We need 800 of these a year, two for each welding positioner. The pin carries one side of a hand-tilted head and must go in from outside. On one of the two sides, the head is already in place between the uprights.

Measure inward from the upright's outer face. The upright is 10 mm thick there, bored 25 mm, with three M6 threads on a 24 mm radius. The head's bronze bush has a 24.95 mm bore once pressed in. It lies from 11.5 to 22.5 mm on the right side and from 13 to 24 mm on the left. One pin must suit both.

The load is up to 5.3 kN, centred about 17 mm in. The head swings through 135 degrees a few times a day, among grinding dust. The joint has no seals, so a user must be able to oil it from outside with a drive-in ball oiler, 6 mm across and 6 mm long.

One piece turned from C45 bar does the job: a 60 mm flange, 6 mm thick, with a 24 mm stub. The flange is just wide enough for M6 cap heads on the given radius. It takes the screws, so the stub needs no thread or nut inside the head.

The stub has two diameters. Its first 9.5 mm is 24.96 mm, close in the upright's bore. The rest is 24.88 mm, which leaves 0.07 mm of play in the bush. A 0.8 mm lead-in helps it find the bush blind.

Bending is small: 5.3 kN acts about 7 mm beyond the upright, which is 37 N m, or 25 N/mm².

The oiler sits in the flange's centre. A 3 mm passage runs down the axis and turns out 18 mm from the upright's face, which falls within the bush on either side. Black oxide finishes the pin without spoiling its fits.

The model, in build123d:

```python
"""Pivot pin."""

import math
from build123d import *

PLATE = 5
CLEARANCE = {3: 3.4, 4: 4.5, 5: 5.5, 6: 6.6, 8: 9, 10: 11}  # ISO 273, medium
LEAD_IN = 0.8
PIVOT_D, PIVOT_PLAY, JOURNAL_PLAY = 25, 0.04, 0.12  # play in the upright, and in the bush, whose bore closes by 0.05 as it is pressed in
PIVOT_FLANGE_D, PIVOT_FLANGE_T = 60, 6
PIVOT_SCREW, PIVOT_SCREW_R = 6, 24
PIVOT_L = 24  # stub behind the flange
OILER_D, OILER_L, OILWAY, OILWAY_AT = 6, 6, 3, 18  # ball oiler, and its passage to the journal
LOW = (Align.CENTER, Align.CENTER, Align.MIN)


def polar(radius, degrees):
    return radius * math.cos(math.radians(degrees)), radius * math.sin(math.radians(degrees))


def ring_of(radius, count, start=0):
    return [polar(radius, start + 360 * k / count) for k in range(count)]


PIVOT_SCREWS = ring_of(PIVOT_SCREW_R, 3, 90)


def section_of(outline):
    """The half section of a round piece, from (diameter, z) corners."""
    with BuildSketch(Plane.XZ) as half:
        Polygon(*[(d / 2, z) for d, z in outline], align=None)
    return half.sketch


def turned(outline):
    with BuildPart() as piece:
        revolve(section_of(outline), Axis.Z)
    return piece.part


PIN_SEAT, PIN_JOURNAL = PIVOT_D - PIVOT_PLAY, PIVOT_D - JOURNAL_PLAY
PIN_OUTLINE = [(PIN_JOURNAL - 2 * LEAD_IN, -PIVOT_L), (PIN_JOURNAL, LEAD_IN - PIVOT_L), (PIN_JOURNAL, -2 * PLATE), (PIN_SEAT, 0.5 - 2 * PLATE), (PIN_SEAT, 0), (PIVOT_FLANGE_D, 0),
               (PIVOT_FLANGE_D, PIVOT_FLANGE_T - 0.5), (PIVOT_FLANGE_D - 1, PIVOT_FLANGE_T)]

with BuildPart() as pin:
    revolve(section_of([(0, -PIVOT_L), *PIN_OUTLINE, (0, PIVOT_FLANGE_T)]), Axis.Z)
    with Locations(*PIVOT_SCREWS):
        Hole(CLEARANCE[PIVOT_SCREW] / 2)
    with Locations((0, 0, PIVOT_FLANGE_T)):
        Hole(OILER_D / 2, OILER_L)
        pilot = OILER_D - 0.2
        add(turned([(0, 0), (pilot, 0), (pilot, -OILER_L - 1), (0, -OILER_L - 1 - 0.3 * pilot)]), mode=Mode.SUBTRACT)
        Hole(OILWAY / 2, PIVOT_FLANGE_T + OILWAY_AT + OILWAY)
    with Locations(Location((0, 0, -OILWAY_AT), (-90, 0, 0))):
        Cylinder(OILWAY / 2, PIVOT_D, align=LOW, mode=Mode.SUBTRACT)

result = pin.part
```
